This is the lower half of a folding two-blade propeller's centre, 1,200 a year. Datum is the motor's flat face. From it rises a 15 mm spigot, 4 mm high, and it has four M4 threads on a 30 mm circle.

The blades pivot 38 mm either side of the axis, on shoulder screws of 8 mm diameter and 30 mm shoulder. Their hexagon heads, 12 mm across flats and 4.5 mm high, are at the motor's side and must clear its face. They can't be reached with a spanner, and the nuts are on top. A blade's eye is 36 mm across and 12.5 mm thick. A 1.6 mm washer lies under it, with 2.15 mm of shim and pressed springs above. A 7 mm plate then closes the stack, and the shoulder must end flush with it.

Each blade pulls 5.2 kN outward, and the motor gives up to 9 N m. Blades must fold by 90 degrees either way and stop there.

Height follows from the stack. The ears' top is at 12 mm, and 1.6 + 12.5 + 2.15 mm brings the plate's seat to 28.25 mm. For the 30 mm shoulder to end flush with the plate, the screw's head must bear at 5.25 mm. That leaves ears 6.75 mm thick and 0.75 mm between head and motor.

Between the heads a foot 63.7 mm long rests on the motor. Its ends pass the heads' flats with 0.15 mm, so the screws can't turn and only the nut needs a spanner.

The lower ear takes about half the pull, 2.7 kN: 18 MPa beside the hole and 50 MPa in its bore. It is milled from 7075, which carries that with room for fatigue.

A central block, 39 mm long, holds up the plate. It ends 0.5 mm from the blades' eyes, so a folded blade's neck comes to rest against it. A 12 mm gap through its upper part leaves two posts, each with two of the four M4 holes.

The part in CadQuery (millimetres):

```python
"""Hub."""

from math import sqrt
import cadquery as cq

CLEAR = {3: 3.4, 4: 4.5, 5: 5.5, 6: 6.6, 8: 9}
LEAD_IN = 0.5
SHAFT_D = 15
PROP_PCD = 30
PIVOT_R, PIVOT_D, PIVOT_L, PIVOT_HEAD, EYE_GAP = 38, 8, 30, (12, 4.5), 0.5  # the head's flat lies against the hub's foot
EYE_R = 18
EYE_T = 12.5
WASHER_T, SHIM_T, DISC, DISC_PRESSED = 1.6, 0.5, (16, 8.2, 0.6, 1.05), 0.225  # DIN 2093: outside, bore, thickness, free height
HUB_W, HUB_EAR_Z, HUB_GAP, HUB_PLATE_T = 30, 12, 12, 7
HUB_BORE, PIVOT_HOLE = SHAFT_D + 0.05, PIVOT_D + 0.05
HUB_BLOCK, HUB_FOOT_L = 2 * (PIVOT_R - EYE_R - EYE_GAP), 2 * PIVOT_R - PIVOT_HEAD[0] - 0.3
BLADE_Z = HUB_EAR_Z + WASHER_T + EYE_T / 2
DISC_Z = BLADE_Z + EYE_T / 2 + SHIM_T + DISC[3] - DISC_PRESSED  # where the two springs meet
HUB_H = DISC_Z + DISC[3] - DISC_PRESSED
HUB_FOOT = HUB_H + HUB_PLATE_T - PIVOT_L  # a pivot's shoulder ends flush with the hub plate, and its nut seats there
HUB_T = HUB_EAR_Z - HUB_FOOT


def square_of(pcd):
    """Four holes on a circle, at 45 degrees."""
    return [(sx * pcd / sqrt(8), sy * pcd / sqrt(8)) for sx in (1, -1) for sy in (1, -1)]


PIVOTS = [(PIVOT_R, 0), (-PIVOT_R, 0)]

block = cq.Workplane("XY").rect(HUB_BLOCK, HUB_W).extrude(HUB_H)  # its ends stop the folded blades
foot = cq.Workplane("XY").rect(HUB_FOOT_L, HUB_W).extrude(HUB_FOOT)
ears = cq.Workplane("XY", origin=(0, 0, HUB_FOOT)).slot2D(2 * PIVOT_R + HUB_W, HUB_W).extrude(HUB_T)
gap = cq.Workplane("XY", origin=(0, 0, HUB_EAR_Z)).rect(HUB_GAP, 2 * HUB_W).extrude(HUB_H)
holes = (
    cq.Workplane("XY")
    .circle(HUB_BORE / 2)
    .pushPoints(PIVOTS)
    .circle(PIVOT_HOLE / 2)
    .pushPoints(square_of(PROP_PCD))
    .circle(CLEAR[4] / 2)
    .extrude(HUB_H)
)

hub = block.union(foot).union(ears).cut(gap).cut(holes)
for d in (HUB_BORE, PIVOT_HOLE):
    hub = (
        hub.edges("%CIRCLE")
        .filter(lambda e: abs(e.radius() - d / 2) < 1e-4)
        .edges("<Z")
        .chamfer(LEAD_IN)
    )

result = hub
```
